The first gear on the motor that rolls a robot's forearm. Distances run from the motor's mounting face into the gear case.

1. The motor's shaft is 19 mm thick and 30 mm long. It is finished and has ball bearings, so nothing may be pressed onto it. A 6 mm spring pin may cross it at 15 mm.
2. The mating wheel has 115 teeth, module 1.5, profile shift -0.2. Its face runs from 59 to 79 mm, and the centre distance is 99 mm.
3. A ball bearing, 17 x 47 x 14 mm, is available at 88 to 102 mm. The motor's own front bearing is centred 16 mm behind the mounting face.
4. The case wall's opening is 48 mm wide, up to 32 mm.
5. Torque: 16 N m continuous, 30 N m peak, reversing. Speed: 1,100 rpm, in oil.
6. 1,500 a year.

The centre distance fixes the gear: 2 x 99 / 1.5 - 115 = 17 teeth, with a shift of +0.2 against the wheel's -0.2.

At 30 N m the teeth push with about 2.5 kN, 85 mm from the motor's bearing. Overhung, the 19 mm shaft would bear about 250 MPa where it leaves the motor. So I run the pinion on to a journal in the far bearing. The bending moment at the teeth is then 2.5 kN x 26 x 85 / 111 = 50 N m, or about 45 MPa in the root section.

The hub is 32 mm thick and slides on with 0.02 mm of play, until the blind bore stands on the shaft's end. Retaining compound fills the play, and the cross pin carries the torque. The teeth are 23 mm long, so they overlap the wheel on both sides.

It is turned and hobbed from 16MnCr5. The teeth are case hardened; bore and journal are ground.

The part in FreeCAD (millimetres):

```python
"""Roll pinion."""

import math

import FreeCAD as App
import Part
from FreeCAD import Vector

X, Z = Vector(1, 0, 0), Vector(0, 0, 1)  # the pinion's own axes: z lies along the motor, and the brief's distances run to -z


class Gear:
    def __init__(self, module, teeth, shift=0, backlash=0.1):
        self.module = module
        self.teeth = teeth
        self.shift = shift
        self.backlash = backlash  # off each tooth
        self.radius = module * teeth / 2
        self.tip = 2 * (self.radius + module * (1 + shift))
        self.root = 2 * (self.radius - module * (1.25 - shift))


def polar(radius, angle, z):
    return Vector(radius * math.cos(math.radians(angle)), radius * math.sin(math.radians(angle)), z)


SLIP = 0.02
PRESSURE_ANGLE = 20
CHAMFER = 0.5
NOSE, NOSE_LENGTH = 19, 30  # of the motor's shaft
CROSS_PIN = 6
CROSS_PIN_Z = -15
HOUSING_REAR = 215
CASE_FRONT = 128
MOTOR4_PINION = Gear(1.5, 17, 0.2, 0.05)
FIRST_STAGE_Y = (187, 207)
OUTBOARD_BORE, OUTBOARD_WIDTH = 17, 14  # of the outboard bearing
OUTBOARD_Y = HOUSING_REAR + 1
PINION_HUB, PINION_HUB_END, PINION_BORE_END = 32, -40, -NOSE_LENGTH  # along the motor
MOTOR4_TEETH, MOTOR4_JOURNAL = (CASE_FRONT - FIRST_STAGE_Y[1] - 1, CASE_FRONT - FIRST_STAGE_Y[0] + 2), CASE_FRONT - OUTBOARD_Y

# The (diameter, z) corners: up the outside, down the bore
MOTOR4_PINION_BLANK = [
    (OUTBOARD_BORE - SLIP, MOTOR4_JOURNAL - OUTBOARD_WIDTH),
    (OUTBOARD_BORE - SLIP, MOTOR4_JOURNAL),
    (22, MOTOR4_JOURNAL),
    (22, MOTOR4_TEETH[0]),
    (MOTOR4_PINION.tip, MOTOR4_TEETH[0]),
    (MOTOR4_PINION.tip, MOTOR4_TEETH[1]),
    (22, MOTOR4_TEETH[1]),
    (22, PINION_HUB_END),
    (PINION_HUB, PINION_HUB_END),
    (PINION_HUB, -3),
    (NOSE + SLIP, -3),
    (NOSE + SLIP, PINION_BORE_END),
    (NOSE - 3, PINION_BORE_END),
    (0, PINION_BORE_END - 3),
    (0, MOTOR4_JOURNAL - OUTBOARD_WIDTH),
]


def chamfered(points, size):
    """A counter-clockwise section with its square outside corners broken."""
    result = []
    for before, corner, after in zip(points[-1:] + points, points, points[1:] + points[:1]):
        ways = [(end - corner).normalize() for end in (before, after)]
        if corner.x > 0 and ways[1].cross(ways[0]).z > 0.99:
            result += [corner + way * size for way in ways]
        else:
            result.append(corner)
    return result


def turned(blank):
    """A solid round z."""
    section = chamfered([Vector(diameter / 2, z, 0) for diameter, z in blank], CHAMFER)
    points = [Vector(point.x, 0, point.y) for point in section]
    return Part.Face(Part.makePolygon(points + points[:1])).revolve(Vector(0, 0, 0), Z, 360)


def flank(gear, over=0):
    """(radius, angle from the tooth's middle) at the root, and at the start, middle and tip of the involute."""
    pressure = math.radians(PRESSURE_ANGLE)
    base, root, tip = gear.radius * math.cos(pressure), gear.root / 2, gear.tip / 2 + over
    thickness = gear.module * (math.pi / 2 + 2 * gear.shift * math.tan(pressure)) - gear.backlash

    def involute(angle):
        return math.tan(angle) - angle

    def half(radius):
        return math.degrees(thickness / 2 / gear.radius + involute(pressure) - involute(math.acos(base / radius)))

    return [(root, half(base)), *((radius, half(radius)) for radius in (base, base + 0.4 * (tip - base), tip))]


def hob(blank, gear, start, end):
    """Cuts involute teeth into the blank, with a tooth on +x."""
    pitch, points = 360 / gear.teeth, flank(gear, over=0.2)
    lower = [polar(radius, angle, start) for radius, angle in points]
    upper = [polar(radius, pitch - angle, start) for radius, angle in points]
    floor = Part.makePolygon([lower[1], lower[0], upper[0], upper[1]])
    mouth = Part.makePolygon([upper[3], polar(gear.tip / 2 + 1, pitch / 2, start), lower[3]])
    gap = Part.Wire([
        *floor.Edges,
        Part.Arc(upper[1], upper[2], upper[3]).toShape(),
        *mouth.Edges,
        Part.Arc(lower[3], lower[2], lower[1]).toShape(),
    ])
    cutter = Part.Face(gap).extrude(Z * (end - start))
    return blank.cut([cutter.rotated(Vector(0, 0, 0), Z, i * pitch) for i in range(gear.teeth)])


def make_roll_pinion():
    blank = turned(MOTOR4_PINION_BLANK)
    # The seam of the turned faces lies in a tooth gap, clear of the cross pin
    blank.rotate(Vector(0, 0, 0), Z, 4.5 * 360 / MOTOR4_PINION.teeth)
    pinion = hob(blank, MOTOR4_PINION, *MOTOR4_TEETH)
    cross_pin = Part.makeCylinder(CROSS_PIN / 2, PINION_HUB + 4, Vector(-PINION_HUB / 2 - 2, 0, CROSS_PIN_Z), X)
    return pinion.cut(cross_pin)


result = make_roll_pinion()
Part.show(result)
```
